Design the support that holds a gear rack on the side of a robot track's beam. The rack is 24 x 24 mm with its teeth down and a 2 mm chamfer along its back edges. Its inner side stands 20 from the beam's flat flank. Its M6 screws run horizontally, 8 below its back, at 90 pitch, the first pair 45 each side of the support's middle. The pinion's teeth reach up to 20 below the rack's back and run 1 mm in under the support.

The pinion drives with 5.3 kN at most, and its teeth push the rack upward with about 2 kN. Supports stand end to end every 720 mm along the rack, and 120 of this plain kind are needed a year.

The teeth try to lift the rack, so screws in friction alone would be the wrong place for that force. A shoulder over the rack takes it. It is 10 high and reaches 8 past the seat, which leaves 6 mm of bearing beyond the rack's chamfer.

Behind the rack the pad is 20 thick, as the rack's position asks. It ends 18 below the rack's back and so clears the pinion's teeth by 2.

It is S235 flat bar, welded to the beam. Seat and shoulder are milled after welding, so the rack's line doesn't depend on the welds. Eight M6 threads, 11 deep, stay blind in the 20 mm. The length is the full 720, so the rack is backed without gaps.

The part in CadQuery (millimetres):

```python
"""Rack pad. Its origin is on the beam's flank, in the middle of the pad's length and level with its top, 10 above the rack's back; the rack lies toward -y."""

import cadquery as cq

PITCH = {5: 0.8, 6: 1, 8: 1.25, 10: 1.5, 12: 1.75, 16: 2, 20: 2.5, 24: 3}  # ISO 261 coarse
RACK_L = 2880
RACK_SCREW_PITCH = 90
RACK_SCREW_Z = 8
RACK_SCREW_XS = [RACK_SCREW_PITCH * (k - 15.5) for k in range(32)]
RACK_PAD_W = 28
RACK_PAD_H = 28
RACK_PAD_L = RACK_L / 4  # four pads back one rack
RACK_SEAT = 20
RACK_SHOULDER = 10

RACK_ROW = -RACK_SHOULDER - RACK_SCREW_Z
RACK_PAD_HOLES = [(x, RACK_ROW) for x in RACK_SCREW_XS if abs(x) < RACK_PAD_L / 2]

d = 6
depth = 11
drill = d - PITCH[d]
drilled = depth + 3 * PITCH[d]  # Depth of the drill's full diameter.

pad = (
    cq.Workplane("YZ")
    .polyline(
        [
            (0, 0),
            (-RACK_PAD_W, 0),
            (-RACK_PAD_W, -RACK_SHOULDER),  # the shoulder takes the force that parts the teeth
            (-RACK_SEAT, -RACK_SHOULDER),
            (-RACK_SEAT, -RACK_PAD_H),
            (0, -RACK_PAD_H),
        ]
    )
    .close()
    .extrude(RACK_PAD_L / 2, both=True)
    .copyWorkplane(cq.Workplane("XZ", origin=(0, -RACK_SEAT, 0)))
    .pushPoints(RACK_PAD_HOLES)
    .circle(d / 2)
    .cutBlind(-depth)
    .pushPoints(RACK_PAD_HOLES)
    .circle(drill / 2)
    .cutBlind(-drilled)
)

result = pad
```
